Each wheel of an AGV drive gets its 200 N·m through one of these, in a bevel differential filled with semi-fluid grease. From the point where the axes cross at 90°, two opposite planets mesh with it (10 straight teeth, module 4, 22.5° pressure angle, profile shift +0.15, pitch cone 35.5°, 12 mm face), a thrust washer 50 mm across with a 32.3 mm bore begins at 29.1 mm, the case has a 62 mm room and behind it a 32.2 mm bore that ends at 36 mm, and the half shaft's spline (25 by 1.25, 18 teeth, 20° pressure angle) runs from 14 to 30 mm. The yearly need is 600.

The planets' cone fixes the count: 10/tan 35.5° = 14 teeth, with a profile shift of −0.15. The heel is 59 mm across and turns freely in the 62 mm room.

The gear is turned from 16MnCr5, the teeth are ball-milled and the spline is broached before carburising. Hub and thrust face are then ground in one plunge, so they are square to each other. No wheel grinds a sharp corner between them: it leaves a radius of some 0.3 mm, and the washer would ride up on it, since its bore stands only 0.15 mm off the hub. So a relief groove is turned into the corner before carburising, 0.5 mm wide and 0.3 mm deep in hub and face alike, with a tool fed in at 45°.

The back lies at 29 mm and leaves 0.1 mm of end play to the washer. A 32 mm hub runs on to 35 mm. It centres the washer on the gear and the gear in the case, and stays 1 mm off the bore's floor. Over the spline's roots the hub is still 3.3 mm thick, and 3 mm at the groove. The spline carries 200/0.01125 = 17.8 kN, about 1 kN a tooth.

CAD program (CadQuery, mm):

```python
"""Side gear."""

from math import acos, asin, atan, cos, degrees, hypot, pi, radians, sin, sqrt, tan
import cadquery as cq


class Spur:
    def __init__(self, module, teeth, shift=0, backlash=0.05, pressure=20):
        self.module = module
        self.teeth = teeth
        self.shift = shift
        self.backlash = backlash
        self.pressure = pressure

    @property
    def tip(self):
        return self.module * (self.teeth + 2 * self.shift + 2)

    @property
    def root(self):
        return self.module * (self.teeth + 2 * self.shift - 2.5)


class Bevel:
    """A bevel gear with its apex at the origin and stub teeth."""

    def __init__(self, module, teeth, mate, face, shift=0):
        self.module = module
        self.teeth = teeth
        self.mate = mate
        self.face = face
        self.shift = shift

    @property
    def cone(self):
        return atan(self.teeth / self.mate)

    @property
    def length(self):
        return self.module * hypot(self.teeth, self.mate) / 2

    @property
    def addendum(self):
        return self.module * (0.8 + self.shift)

    @property
    def dedendum(self):
        return self.module * (1.05 - self.shift)

    def at(self, height, toe=False):
        """(diameter, z) of a point so high above the pitch cone, at the heel or scaled to the toe."""
        f = 1 - toe * self.face / self.length
        return 2 * f * (self.length * sin(self.cone) + height * cos(self.cone)), f * (self.length * cos(self.cone) - height * sin(self.cone))


def polar(radius, angle):
    return radius * cos(radians(angle)), radius * sin(radians(angle))


SPLINE = Spur(1.25, 18)  # involute spline 25 x 1.25
BEVEL_PRESSURE, BEVEL_BACKLASH = 22.5, 0.1
SIDE_GEAR = Bevel(4, 14, 10, 12, -0.15)
SIDE_GEAR_BACK = 29
SIDE_HUB_D = 32
SIDE_HUB_TO = 35
HUB_RELIEF_W, HUB_RELIEF_DEPTH = 0.5, 0.3  # groove in the corner of hub and thrust face, for the grinding wheel's edge


def corners(outline):
    """The (radius, z) points of a turned outline, with its chamfers cut."""
    plain = [cq.Vector(p[0] / 2, p[1], 0) for p in outline]
    points = []
    for k, p in enumerate(outline):
        around = (plain[k - 1], plain[(k + 1) % len(plain)])
        points += [plain[k] + (q - plain[k]).normalized() * p[2] for q in around] if len(p) > 2 else [plain[k]]
    return [(p.x, p.y) for p in points]


def spur_flank(gear, root, tip, steps=4):
    """(radius, half the tooth's angle) from root to tip; the root lies inside the base circle."""
    pitch, alpha = gear.module * gear.teeth / 2, radians(gear.pressure)
    base = pitch * cos(alpha)
    half = (gear.module * (pi / 2 + 2 * gear.shift * tan(alpha)) - gear.backlash) / (2 * pitch) + tan(alpha) - alpha
    roll = sqrt((tip / 2 / base) ** 2 - 1)
    flank = [(base * hypot(1, t), degrees(half - t + atan(t))) for t in (roll * k / steps for k in range(steps + 1))]
    return [(root / 2, flank[0][1])] + flank


def spur_outline(gear, root, tip):
    """Involute teeth, the first one on +x."""
    flank, step = spur_flank(gear, root, tip), 360 / gear.teeth
    outline = cq.Workplane("XY").moveTo(*polar(root / 2, -flank[0][1]))
    for k in range(gear.teeth):
        a = k * step
        rising, falling = ([polar(r, a + way * half) for r, half in flank] for way in (-1, 1))
        outline = (
            outline.lineTo(*rising[1])
            .spline(rising[2:], includeCurrent=True)
            .threePointArc(polar(tip / 2, a), falling[-1])
            .spline(falling[-2:0:-1], includeCurrent=True)
            .lineTo(*falling[0])
            .threePointArc(polar(root / 2, a + step / 2), polar(root / 2, a + step - flank[0][1]))
        )
    return outline.close()


def bevel_flank(gear, steps=5):
    """One flank of the gap on +x, a spherical involute from the round root to past the tip, as (height above the pitch cone, y) on the plane of the heel."""
    alpha = radians(BEVEL_PRESSURE)
    base = asin(sin(gear.cone) * cos(alpha))
    root, tip = gear.cone - atan(gear.dedendum / gear.length), gear.cone + atan((gear.addendum + 0.1 * gear.module) / gear.length)

    def unrolled(g):
        return acos(cos(g) / cos(base)) / sin(base) - acos(tan(base) / tan(g)) if g > base else 0

    def on_flank(g):
        half = (pi / 2 - 2 * gear.shift * tan(alpha) + BEVEL_BACKLASH / gear.module) / gear.teeth + unrolled(g) - unrolled(gear.cone)
        x, y, z = sin(g) * cos(half), sin(g) * sin(half), cos(g)
        f = gear.length / (x * sin(gear.cone) + z * cos(gear.cone))
        return f * (x * cos(gear.cone) - z * sin(gear.cone)), f * y

    def roundness(g):
        height, y = on_flank(g)
        return (height + gear.dedendum) / ((height + gear.dedendum) ** 2 + y ** 2)

    start = max((root + (tip - root) * k / 100 for k in range(50)), key=roundness)
    return [on_flank(start + (tip - start) * (k / steps) ** 1.5) for k in range(steps + 1)]


def gap_wire(gear, size=1):
    """Root, flanks and roof of the gap on +x, in the plane of the heel; size scales them about the apex."""
    along, up = (sin(gear.cone), 0, cos(gear.cone)), (cos(gear.cone), 0, -sin(gear.cone))
    plane = cq.Plane(origin=tuple(size * gear.length * c for c in along), xDir=up, normal=along)
    left, right = ([(size * h, way * size * y) for h, y in bevel_flank(gear)] for way in (1, -1))
    return (
        cq.Workplane(plane)
        .moveTo(*left[0])
        .spline(left[1:], includeCurrent=True)
        .threePointArc((left[-1][0] + size * gear.module / 2, 0), right[-1])
        .spline(right[-2::-1], includeCurrent=True)
        .threePointArc((-size * gear.dedendum, 0), left[0])
        .close()
        .val()
    )


def bevel_gap(gear):
    """The room between two teeth, which tapers toward the apex."""
    first, last = 0.9 - gear.face / gear.length, 1.15
    return cq.Solid.makeLoft([gap_wire(gear, first), gap_wire(gear, last)], True)


def bevel_rim(gear):
    """The blank from the toe's root over both tips to the heel's root."""
    below = -gear.dedendum - 0.5
    return [gear.at(below, True), gear.at(gear.addendum, True), gear.at(gear.addendum), gear.at(below)]


SIDE_RIM = bevel_rim(SIDE_GEAR)
SPLINE_BORE, SPLINE_FLOOR = SPLINE.root + 0.8, SPLINE.tip + 0.3
SIDE_GEAR_BLANK = [(SPLINE_BORE, SIDE_RIM[0][1], 0.5), *SIDE_RIM, (SIDE_RIM[-1][0], SIDE_GEAR_BACK, 0.5), (SIDE_HUB_D + 2 * HUB_RELIEF_W, SIDE_GEAR_BACK),
                   (SIDE_HUB_D + 2 * (HUB_RELIEF_W - HUB_RELIEF_DEPTH), SIDE_GEAR_BACK - HUB_RELIEF_DEPTH), (SIDE_HUB_D - 2 * HUB_RELIEF_DEPTH, SIDE_GEAR_BACK - HUB_RELIEF_DEPTH),
                   (SIDE_HUB_D - 2 * HUB_RELIEF_DEPTH, SIDE_GEAR_BACK + HUB_RELIEF_W - HUB_RELIEF_DEPTH), (SIDE_HUB_D, SIDE_GEAR_BACK + HUB_RELIEF_W), (SIDE_HUB_D, SIDE_HUB_TO, 0.8),
                   (SPLINE_BORE, SIDE_HUB_TO, 0.5)]
SPLINE_HUB = Spur(SPLINE.module, SPLINE.teeth, backlash=-0.08)

blank = cq.Workplane("XZ").polyline(corners(SIDE_GEAR_BLANK)).close().revolve(360, (0, 0, 0), (0, 1, 0))
spline = spur_outline(SPLINE_HUB, SPLINE_BORE - 0.2, SPLINE_FLOOR).extrude(SIDE_HUB_TO)
gear = blank.cut(spline)

gap = bevel_gap(SIDE_GEAR)
for k in range(SIDE_GEAR.teeth):
    gear = gear.cut(cq.Workplane(obj=gap.rotate(cq.Vector(0, 0, 0), cq.Vector(0, 0, 1), k * 360 / SIDE_GEAR.teeth)))

result = gear
```
